In a corner cabinet a fixed upright tube, 25 mm outside with a 1.2 mm wall, carries two turning trays, and this part holds its foot on an 18 mm floor board and is also the lower tray's bearing. The tray's polyamide hub has a flat foot 82 mm across that runs 18 mm above the board with 170 N on it, while the tube stands 3 mm above the board, brings 175 N down and 116 N sideways, and has a notch 6 mm wide and 13 mm high in one side of its end through which tray friction of up to 5 N·m tries to turn it. The board is drilled for four 6.3 mm screws, 34 mm from the axis, at 45°, 135°, 225° and 300° from the notch, anticlockwise seen from above. A plunger 11 mm across, narrowing to 10.7 mm at its foot, 33 mm from the axis on the notch's side, must slide upright and rise 1.5 mm above the running face, on a spring seated 15 mm below that face. It must work without grease; 50,000 a year.

Dry running against polyamide calls for a different plastic with low friction, so the socket is moulded in acetal. Its flat top ring, from 14.3 to 26.8 mm radius, has about 1,600 mm², and 170 N gives 0.11 MPa.

A 2.8 mm sleeve surrounds the tube, with a bore narrowing from 25.7 to 25.3 mm so that the tube finds its way in and sits closely at the foot. A 3 mm floor carries the tube's end. A key 5.8 mm wide and 10 mm high enters the notch. Against 5 N·m it takes about 5,000 / 12 = 417 N, or 35 MPa on the tube's thin wall.

The plunger's pocket narrows from 11.3 mm across at its mouth to 11.0 mm at its floor, 15 mm below the running face. The plunger narrows too, so its foot keeps about 0.3 mm of play. The pocket lies outside the running ring, so it does not cut into it. A flange 86 mm across spreads the side load. Its four screw holes include one out of step, so the plunger can only face the right way.

CAD program (CadQuery, mm):

```python
"""Floor socket. Bearing of the lower tray. The pole stands on its floor, and a key enters the notch in the pole's end."""

import math

import cadquery as cq

SCREW_HOLE = 6.6
POLE_D = 25
POLE_WALL = 1.2
KEY_W = 6
KEY_H = 10
WALL = 3
DRAFT = 0.6
ROOT_R = 1
POLE_BORE = POLE_D + 0.3
BEARING_D, BEARING_H, SOCKET_D, SOCKET_SCREW_R = 54, 18, 86, 34
SOCKET_SCREW_ANGLES = (45, 135, 225, 300)
DETENT_R = 33
PLUNGER_D = 11
POCKET_DEPTH = BEARING_H - WALL


def round_axis(radius, angles):
    return [(radius * math.cos(math.radians(angle)), radius * math.sin(math.radians(angle))) for angle in angles]


def revolved(section, roots):
    """A round moulding from its half section as (radius, z); the corners listed in roots are filleted."""
    corners = [section[n] for n in roots]
    return (
        cq.Workplane("XZ")
        .polyline(section)
        .close()
        .revolve(360, (0, 0, 0), (0, 1, 0))
        .edges("%CIRCLE")
        .filter(lambda e: any(abs(e.radius() - r) < 1e-3 and abs(e.Center().z - z) < 1e-3 for r, z in corners))
        .fillet(ROOT_R)
    )


def bearing(bore_top, bore_foot):
    """Thrust face at z = 0 on a sleeve for the pole and a skirt; a pocket beside it guides the detent's plunger."""
    sleeve, skirt, pocket = POLE_BORE / 2 + WALL, BEARING_D / 2, PLUNGER_D / 2 + 0.15
    moulding = revolved([(bore_top + 1.5, 0), (skirt - 0.2, 0), (skirt, -BEARING_H), (skirt - WALL + 0.4, -BEARING_H), (skirt - WALL + 0.2, -WALL),
                         (sleeve, -WALL), (sleeve - 0.2, -BEARING_H), (bore_foot, -BEARING_H), (bore_top, -1.5)], roots=[4, 5])
    return (
        cq.Workplane("XY", origin=(0, 0, -BEARING_H))
        .moveTo(DETENT_R, 0)
        .circle(pocket + WALL - 0.5)
        .extrude(BEARING_H - 0.5, taper=DRAFT)
        .union(moulding)
        .cut(cq.Workplane("XY").moveTo(DETENT_R, 0).circle(pocket).extrude(-POCKET_DEPTH, taper=DRAFT))
    )


bore, skirt = POLE_BORE / 2, BEARING_D / 2
foot = cq.Workplane("XY", origin=(0, 0, -BEARING_H))
flange = foot.circle(SOCKET_D / 2).extrude(WALL, taper=DRAFT).cut(foot.circle(skirt - 1).extrude(WALL))
floor = foot.circle(bore + 1).extrude(WALL)
key = (
    cq.Workplane("XY", origin=(bore - 0.5, 0, WALL - BEARING_H))
    .rect(2 * POLE_WALL, KEY_W - 0.2)
    .extrude(KEY_H, taper=DRAFT)
)
screw_holes = (
    foot.pushPoints(round_axis(SOCKET_SCREW_R, SOCKET_SCREW_ANGLES))
    .circle(SCREW_HOLE / 2)
    .extrude(BEARING_H)
)

result = bearing(bore + 0.2, bore).union(flange).union(floor).union(key).cut(screw_holes)
```
